This panel closes the nose of a driverless car carrier. Heights are above the floor, in mm. A safety scanner looks out below 140, and its display, at 204, must stay readable through a clear pane held by M5 screws at 170 and 243. The deck frame's front edge is 96 behind the panel's foremost face, at 420 to 426. Corner panels, turned by 45°, begin 480 to each side of the middle. The panel carries two signal lamps with M30 necks, 205 to each side, and between them a 22 mm stop button. A camera 90 wide reaches forward through it at 310 to 335; its bracket has two M4 screws, 45 apart. Light-strip leads enter 215 to each side at 168. It takes knocks from hands and tools only. 200 a year.

One sheet can be both the upright face and the sloping top, so the panel is 3 mm mild steel, laser-cut flat and folded once. A mould would have to be paid for by 200 pieces a year.

The face rises from 140 mm, clear of the scanner's view, to 265 mm. From there it leans back at 30° from upright, which brings its top to the deck frame's edge: 161 × tan 30° = 93 mm, plus the sheet. The ends of the slope are cut on a mitre, so they meet the corner panels along one weld.

Lamps and button sit high on the slope, in standard 30.5 and 22.3 mm holes. The camera passes a 110 × 40 mm opening, about 3 mm clear above and 5 mm below. A 154 × 38 mm window shows the display. The M4 holes are tapped in the sheet, so the bracket needs no nuts.

The part in CadQuery (millimetres):

```python
"""Hood front."""

import math
import cadquery as cq

BOTH = (-1, 1)
CLEAR = {3: 3.4, 4: 4.5, 5: 5.5, 6: 6.6, 8: 9, 10: 11, 12: 13.5, 16: 17.5, 20: 22}  # ISO 273

DECK = 430
LID_T = 4
SKIN = 3
PANEL_HOLE, LAMP_HOLE = 22.3, 30.5  # IEC 60947-5-1 mounting holes
HOOD_X = 600
HOOD_CUT = 120
KNEE_Z, SLOPE = 265, 30  # the skirt leans in from here
GAP_TOP = 140
HOOD_TOP = DECK - LID_T
HOOD_RUN = (HOOD_TOP - KNEE_Z) * math.tan(math.radians(SLOPE))
SLOPE_L = (HOOD_TOP - KNEE_Z) / math.cos(math.radians(SLOPE))
HOOD_INSET = HOOD_RUN + SKIN * math.cos(math.radians(SLOPE))  # edge of the deck frame
MITRE = math.tan(math.radians(22.5))
LAMP_X, LAMP_S, STOP_S = 205, 131, 139  # S: measured up the slope
PEEP_Z, PEEP_W, PEEP_H, PEEP_SCREW_ZS = 204, 154, 38, (170, 243)  # the scanner's display shows here
STRIP_Z = 168
STRIP_WIRE_X = 215
STRIP_WIRE_D = 14
CAMERA_XS = (-22.5, 22.5)
CAMERA_SCREW_S = 26


def pane(x0, y0, x1, y1, r):
    return (
        cq.Sketch()
        .push([((x0 + x1) / 2, (y0 + y1) / 2)])
        .rect(abs(x1 - x0), abs(y1 - y0))
        .reset()
        .vertices()
        .fillet(r)
    )


ON_SLOPE = cq.Plane(
    origin=(0, 0, KNEE_Z),
    xDir=(1, 0, 0),
    normal=(0, -math.cos(math.radians(SLOPE)), math.sin(math.radians(SLOPE))),
)
BEND_S = 2 * SKIN * math.tan(math.radians(SLOPE / 2))  # where the bend ends on the slope
MITRE_LOW = (SKIN * math.cos(math.radians(SLOPE)) + BEND_S * math.sin(math.radians(SLOPE))) * MITRE
MITRE_TOP = HOOD_INSET * MITRE

# Skirt and slope, with a bend of one thickness inside
end_x = HOOD_X - HOOD_CUT - MITRE_LOW
inner_knee = KNEE_Z - SKIN * math.tan(math.radians(SLOPE / 2))
panel = (
    cq.Workplane("YZ")
    .polyline([
        (0, GAP_TOP),
        (0, KNEE_Z),
        (HOOD_RUN, HOOD_TOP),
        (HOOD_INSET, HOOD_TOP - SKIN * math.sin(math.radians(SLOPE))),
        (SKIN, inner_knee),
        (SKIN, GAP_TOP),
    ])
    .close()
    .extrude(end_x, both=True)
)
panel = panel.edges("|X").edges(cq.selectors.NearestToPointSelector((0, 0, KNEE_Z))).fillet(2 * SKIN)
panel = panel.edges("|X").edges(cq.selectors.NearestToPointSelector((0, SKIN, inner_knee))).fillet(SKIN)

# Both ends meet a neighbour
mitre = (
    cq.Workplane(ON_SLOPE)
    .polyline([(end_x, BEND_S), (end_x, SLOPE_L), (end_x - (MITRE_TOP - MITRE_LOW), SLOPE_L)])
    .close()
    .extrude(-SKIN)
)
panel = panel.cut(mitre).cut(mitre.mirror("YZ"))

# Openings in the slope
slope_holes = (
    cq.Workplane(ON_SLOPE)
    .pushPoints([(s * LAMP_X, LAMP_S) for s in BOTH])
    .circle(LAMP_HOLE / 2)
    .pushPoints([(0, STOP_S)])
    .circle(PANEL_HOLE / 2)
    .pushPoints([(x, CAMERA_SCREW_S) for x in CAMERA_XS])
    .circle(4 / 2)
    .extrude(-SKIN)
)
camera_opening = (
    cq.Workplane(ON_SLOPE)
    .placeSketch(pane(-55, 46, 55, 86, 4))  # the camera reaches forward through this opening
    .extrude(-SKIN)
)
panel = panel.cut(slope_holes).cut(camera_opening)

# Openings in the skirt
peep = (
    cq.Workplane("XZ")
    .placeSketch(pane(-PEEP_W / 2, PEEP_Z - PEEP_H / 2, PEEP_W / 2, PEEP_Z + PEEP_H / 2, 4))
    .extrude(-SKIN)
)
skirt_holes = (
    cq.Workplane("XZ")
    .pushPoints([(0, z) for z in PEEP_SCREW_ZS])
    .circle(CLEAR[5] / 2)
    .pushPoints([(s * STRIP_WIRE_X, STRIP_Z) for s in BOTH])
    .circle(STRIP_WIRE_D / 2)
    .extrude(-SKIN)
)
result = panel.cut(peep).cut(skirt_holes)
```
